- Ties the two rear lift arms of a desk riser together, so that both sides swing as one when the load sits off centre.
- Datum: the riser's centre plane. The arms' inner faces are at ±337 mm.
- A steel end plate, 40 x 15 mm and 5 mm thick, lies against each arm. The bar spans between the plates' inner faces, at ±332 mm.
- Two M5 screw ends, 30 mm apart along the plate's long axis, stand 5 mm out of each plate towards the bar.
- Load: 9 N·m of twist, from 12 kg placed 150 mm off centre at the lowest height. No yielding at 1.5 times that.
- Twist between the ends: 0.5° at most at 9 N·m.
- Indoor office use; 20,000 a year.

Twist governs, so the bar wants a closed section. I use stock S235 tube, 40 x 15 x 1.5 mm, sawn square to 664 mm, which just fills the space between the plates.

At 9 N·m it twists 0.28°, and the shear stress is only about 6 MPa. A 40 x 5 mm flat would twist nearly 3°.

The tube matches the plates' outline, so a weld can run all round each end before coating. Its open ends also take the screw tips: the inside is 37 mm high, and the two screws span 35 mm, which leaves 1 mm above and below. No holes are needed in the bar itself.

CAD program (FreeCAD, mm):

```python
"""Cross bar."""

import FreeCAD as App
import Part
from FreeCAD import Vector

TUBE_H, TUBE_W, TUBE_WALL = 40, 15, 1.5  # arms, upper rails and cross members
RAIL_W = 25
RAIL_Y = 369.5
LUG_T = 5  # plates tapped M5
GAP = 5  # between an arm and its rail
RAIL_IN = RAIL_Y - RAIL_W / 2
ARM_Y = RAIL_IN - GAP - TUBE_W / 2
ARM_IN = ARM_Y - TUBE_W / 2
BAR_L = 2 * (ARM_IN - LUG_T)

start = -BAR_L / 2
end = BAR_L / 2
h = TUBE_H
w = TUBE_W
wall = TUBE_WALL


def rounded_bar(width, height, radius):
    """Bar along X, centred on the axis, with its long edges rounded."""
    bar = Part.makeBox(end - start, width, height, Vector(start, -width / 2, -height / 2))
    long_edges = [e for e in bar.Edges if abs(e.tangentAt(e.FirstParameter).x) > 0.99]
    return bar.makeFillet(radius, long_edges)


bore = rounded_bar(w - 2 * wall, h - 2 * wall, wall)

result = rounded_bar(w, h, 2 * wall).cut(bore)
Part.show(result)
```
